Background: a test port draws air through a cartridge sample. This part joins the two; the sample is pushed in and pulled out by hand, many times a day.

Requirements:
- Sample side: a round, smooth mouthpiece, 10 mm in diameter and at least 12 mm long. It must stop at a fixed depth.
- Seal: airtight at 6 kPa of suction, using a stock O-ring of 9.5 mm bore and 1.5 mm cord that can be changed.
- Port side: a stainless tube on the same axis, 12.09 mm in outside diameter, with a 4 mm bore and 45 mm of free length. The part stays on it for good.
- Neighbouring ports are 130 mm apart.
- Glycol-based liquid and its vapour, at room temperature.
- 144 a year.

Everything here is round and on one axis, so the nozzle is turned from acetal rod. Acetal slides well on the mouthpiece and stands glycol. The body is 17 mm in diameter and 36 mm long.

The mouth is 10.2 mm wide and 12 mm deep, with a 0.5 mm lead-in. A step down to a 7.5 mm bore stops the sample. The ring sits 4 mm in, so it seals well before that stop. Its groove is 12.4 mm in diameter, which leaves 1.2 mm beside the mouthpiece for a 1.5 mm cord: 20% squeeze. The groove is 2 mm wide, giving the squeezed cord room to spread.

At the back, a 12 mm socket, 15 mm deep, is pressed onto the 12.09 mm tube until it meets a shoulder. The 0.09 mm stretches the bore by 0.75%, about 19 MPa in the 2.5 mm wall, against roughly 65 MPa at yield.

The model, in build123d:

```python
"""Test nozzle."""

import math
from build123d import *

Z = Vector(0, 0, 1)
CUT = Mode.SUBTRACT
PORT_NOSE = (12, 45)
NOZZLE, NOZZLE_SOCKET, NOZZLE_BORE, NOZZLE_MOUTH = (17, 36), 15, 7.5, (10.2, 12)  # for a sample's round 10 mm mouthpiece
RING_GROOVE = (12.4, 2)
RING_AT = 4


def rod(d, length, at=(0, 0, 0), along=Z, mode=Mode.ADD):
    """A cylinder from a point along a direction."""
    add(Solid.make_cylinder(d / 2, length, Plane(at, z_dir=along)), mode=mode)


def shape(points, plane=Plane.XY, radius=0, at=None):
    """A polygon as a sketch; the corners listed in `at` (all, if none are) are rounded."""
    with BuildSketch(plane) as sketch:
        with BuildLine():
            Polyline(*points, close=True)
        make_face()
        if radius:
            fillet([v for v in sketch.vertices() if at is None or any(math.dist((v.X, v.Y), points[k]) < 1e-6 for k in at)], radius)
    return sketch.sketch


def nozzle_profile():
    """Its socket looks toward +Z; the mouth takes a sample by its mouthpiece."""
    (d, length), socket, mouth, depth = NOZZLE, PORT_NOSE[0] / 2, NOZZLE_MOUTH[0] / 2, NOZZLE_MOUTH[1]
    return [(mouth + 0.5, 0), (d / 2 - 1, 0), (d / 2, 1), (d / 2, length - 0.5), (d / 2 - 0.5, length), (socket + 0.4, length), (socket, length - 0.4),
            (socket, length - NOZZLE_SOCKET), (NOZZLE_BORE / 2, length - NOZZLE_SOCKET), (NOZZLE_BORE / 2, depth), (mouth, depth), (mouth, 0.5)]


with BuildPart() as nozzle:
    revolve(shape(nozzle_profile(), Plane.XZ), Axis.Z)
    rod(*RING_GROOVE, (0, 0, RING_AT - RING_GROOVE[1] / 2), mode=CUT)

result = nozzle.part
```
